A solar module's cells are sealed between two panes. This layer fills the space between the cells' mid-plane and the rear pane, and bonds the two.

- Rear pane: 1128 x 2078 mm, corner radius 2 mm. From its centre, three 10 mm holes lie at 0 and ±367 mm across the width, on the mid-length. Conductors pass through them.
- Wires and conductors stand up to 0.33 mm behind the mid-plane and must not touch the pane, which carries 0.03 mm of enamel.
- Light from behind must reach the cells.
- It is bonded under vacuum at 145 °C, then spends 30 years outdoors at -40 to +85 °C, insulating at 1500 V.
- The factory's cutting dies are too short for a piece this long.
- One million are needed a year.

The layer has to flow round wires, stay clear and remain flexible, so it is a sheet of clear cross-linking EPDM that melts in the laminator. Unlike EVA, it gives off no acetic acid to attack solder and cell contacts.

The thickness is 0.5 mm. Over the highest conductor that leaves 0.5 - 0.33 - 0.03 = 0.14 mm of insulation; a 0.3 mm sheet would let the conductor touch the pane.

The outline matches the pane, 1128 x 2078 mm with 2 mm corners, so the bond reaches the edge all round. Three 10 mm holes line up with those in the glass and let the conductors through. With no die long enough, outline and holes are cut from the roll by laser.

The part in FreeCAD (millimetres):

```python
"""Rear film."""

import FreeCAD as App
import Part
from FreeCAD import Vector

LENGTH, WIDTH = 2084, 1134
FILM_T = 0.5
GLASS_INSET, GLASS_R, LEAD_HOLE = 3, 2, 10
GLASS_L, GLASS_W = LENGTH - 2 * GLASS_INSET, WIDTH - 2 * GLASS_INSET
COLUMNS = 6
CELL_W = 182
STRING_GAP = 1.5
COLUMN_PITCH = CELL_W + STRING_GAP
COLUMN_X = [(c - (COLUMNS - 1) / 2) * COLUMN_PITCH for c in range(COLUMNS)]
GAP_X = [x + COLUMN_PITCH / 2 for x in COLUMN_X[:-1]]
BOX_X = GAP_X[::2]
thickness = FILM_T
holes = BOX_X

sheet = Part.makeBox(GLASS_W, GLASS_L, thickness, Vector(-GLASS_W / 2, -GLASS_L / 2, 0))
corners = [e for e in sheet.Edges if abs(e.CenterOfMass.z - thickness / 2) < 1e-6]
sheet = sheet.makeFillet(GLASS_R, corners)
for x in holes:
    sheet = sheet.cut(Part.makeCylinder(LEAD_HOLE / 2, thickness, Vector(x, 0, 0)))

result = sheet
Part.show(result)
```
